Top housing part of a small joint servo, 600 a year. Datum: output axis, and the joint face to the housing below; z points outward, in mm.

- The housing below spans x -43 to 15 and y ±15, corners 5 radius. Its centring ring is 26.16 across and 2 high.
- Output bearing 17 x 23 x 4, inner face at z 8.8. It takes about 440 N from the gear at peak torque.
- Output gear, 23 across, up to z 8.6.
- Pinion, 10.2 across, up to z 8.7, on a 3 mm pin at (-15, 0). The pin's end at z 12.8 must be held against about 640 N. The centre distance of 15 decides how the gears run.
- A 2 mm pin at (-28.2, 7.1) stands up to z 4.5 and sets the angle.
- Four M2.5 cap screws at (11, ±11) and (-39, ±11), heads below the surface.
- A joint arm turns on the output disc at z 14.0.
- Grease inside, visitors' hands near by.

Bearing seat and pin hole must keep their 15 mm distance, so I mill the cover from a 6061-T6 block and cut both in one set-up. It is anodised afterwards, with the bearing seat and both pin holes masked: a film of 0.01 mm would narrow each by about as much, and spoil its fit.

The cover is 13.4 mm thick and stays 0.6 mm under the turning arm. The bearing goes in from inside, into a 22.99 mm seat 4 mm deep, and rests against a 0.6 mm lip. Below it, a 23.4 mm room clears the gear by about 0.2 mm all round, and an 11.2 mm room takes the pinion.

The 3 mm pin is pressed into a 2.98 mm hole. Over its 4 mm of grip, 640 N make 53 MPa, which the aluminium bears. The 2 mm pin only locates, so its hole is 2.02. A 26.2 mm recess fits over the centring ring.

Counterbores of 4.8 x 2.8 mm sink the 2.5 mm high screw heads. At all four corners they leave only about 1.2 mm of wall outside them, a weak spot of the part.

The model, in CadQuery:

```python
"""Servo cover. The output axis is x = y = 0; the joint face, the brief's z = 0, lies at z = 14.2 here."""

import math
import cadquery as cq

SIDES = (1, -1)

CLEAR = {2: 2.4, 2.5: 2.9, 3: 3.4, 4: 4.5, 5: 5.5, 6: 6.6, 8: 9}
PRESS = 0.02
BEARINGS = {"683": (3, 7, 3), "684": (4, 9, 4), "688": (8, 16, 5), "6703": (17, 23, 4), "6801": (12, 21, 5), "6805": (25, 37, 7)}
SEATS = {size: (outside - 0.01, wide) for size, (_, outside, wide) in BEARINGS.items()}  # N7, and depth
LEAD_IN = 0.2


def polar(radius, degrees, x=0, y=0):
    return x + radius * math.cos(math.radians(degrees)), y + radius * math.sin(math.radians(degrees))


SERVO_NOSE, SERVO_TAIL, SERVO_HALF, SERVO_CORNER = 15, -43, 15, 5
MIDDLE_TOP = 14.2
OUTPUT_CEILING = 23
COVER_TOP = 27.6
GEAR_CENTRES, FIRST_CENTRES, MOTOR_CENTRES = 15, 7.5, 15.5
MID_X = -GEAR_CENTRES
FIRST_ANGLE = 180 - math.degrees(math.acos((GEAR_CENTRES ** 2 + MOTOR_CENTRES ** 2 - FIRST_CENTRES ** 2) / (2 * GEAR_CENTRES * MOTOR_CENTRES)))
FIRST_AT = polar(GEAR_CENTRES, FIRST_ANGLE, MID_X)  # the 2 mm pin
CASE_SCREWS = [(x, s * 11) for x in (11, -39) for s in SIDES]
HEAD_ROOM = (4.8, 2.8)
FIRST_PIN = 2
TAIL_D = 3
OUTPUT_ROOM = 23.4
PINION_ROOM = 11.2
SPIGOT_D = 26.2
SPIGOT_H = 2
COVER_LIP = 20.6


def bearing_seat(size, land, z0, z1, lead=LEAD_IN):
    """A seat with its lead-in from z0 upward, and the bore behind its shoulder up to z1."""
    seat, wide = SEATS[size]
    return (
        cq.Workplane("XZ")
        .polyline([
            (0, z0),
            (seat / 2 + lead, z0),
            (seat / 2, z0 + lead),
            (seat / 2, z0 + wide),
            (land / 2, z0 + wide),
            (land / 2, z1),
            (0, z1),
        ])
        .close()
        .revolve(360, (0, 0), (0, 1))
    )


joint = cq.Workplane("XY", origin=(0, 0, MIDDLE_TOP))

output_room = (
    joint.circle(OUTPUT_ROOM / 2).extrude(OUTPUT_CEILING - MIDDLE_TOP)
    .union(joint.center(MID_X, 0).circle(PINION_ROOM / 2).extrude(OUTPUT_CEILING - MIDDLE_TOP))
)
spigot_room = joint.circle(SPIGOT_D / 2).extrude(SPIGOT_H + 0.2)

cover = (
    cq.Workplane("XY", origin=((SERVO_NOSE + SERVO_TAIL) / 2, 0, MIDDLE_TOP))
    .rect(SERVO_NOSE - SERVO_TAIL, 2 * SERVO_HALF)
    .extrude(COVER_TOP - MIDDLE_TOP)
    .edges("|Z").fillet(SERVO_CORNER)
    .cut(output_room)
    .cut(spigot_room)
    .cut(bearing_seat("6703", COVER_LIP, OUTPUT_CEILING, COVER_TOP))
)

result = (
    cover.faces(">Z").workplane(origin=(0, 0, COVER_TOP))
    .pushPoints([(MID_X, 0)]).hole(TAIL_D - PRESS)
    .faces(">Z").workplane(origin=(0, 0, COVER_TOP))
    .pushPoints([FIRST_AT]).hole(FIRST_PIN + 0.02)
    .faces(">Z").workplane(origin=(0, 0, COVER_TOP))
    .pushPoints(CASE_SCREWS).cboreHole(CLEAR[2.5], *HEAD_ROOM)
)
```
